Four shaft ends in one machine, 16 a year, are to get the same end cap.

- Two belong to gearmotors with a hollow output shaft, 40 mm outside and 25 mm inside. The driven shaft ends 1 mm inside it and has an M10 thread, 18 mm deep. The cap must hold the two shafts together endwise. It turns with them in front of a round recess of 62 mm in the gearbox.
- The other two are plain 50 mm shafts with an open keyway and an M10 thread, 20 mm deep. Here the cap only covers the sharp end.
- The worst endwise pull is 7 kN, on a gearmotor whose drive jams.
- Nothing may stand out from the rotating face.

One diameter has to serve both kinds of end. It must cover 50 mm and stay inside 62 mm, so 58 mm leaves 4 mm beyond the plain shaft and 2 mm to the recess's edge. The cap is a turned S235 disc, 20 mm thick.

One central M10 × 25 cap screw holds it. A counterbore of 18 mm diameter and 10 mm depth takes the whole head, so the face is smooth. The 10 mm left under the head lets the screw reach 14 mm into the gearmotor's shaft.

The pull puts 7 kN / 58 mm² = 121 MPa in the screw. Under its 16 mm head the disc is sheared with 7 kN / (π × 16 × 10 mm²) = 14 MPa. The rims have 1 mm chamfers for safe handling.

The model, in CadQuery:

```python
"""Shaft cap."""

import cadquery as cq

CLEAR = {5: 5.5, 6: 6.6, 8: 9, 10: 11, 12: 13.5, 16: 17.5, 20: 24}
CAP_HEAD = {5: (8.5, 4), 6: (10, 5), 8: (13, 6), 10: (16, 8)}
LEAD_IN = 1
SHAFT_CAP = (58, 20)
CAP_SUNK = 10


def lead_ins(piece, size=LEAD_IN):
    """Chamfers the rims of both end faces."""
    return piece.faces("<Z or >Z").edges().chamfer(size)


size = SHAFT_CAP
sunk = CAP_SUNK

piece = (
    cq.Workplane("XY")
    .circle(size[0] / 2)
    .extrude(size[1])
    .faces(">Z")
    .workplane()
    .cboreHole(CLEAR[10], CAP_HEAD[10][0] + 2, sunk)
)

result = lead_ins(piece)
```
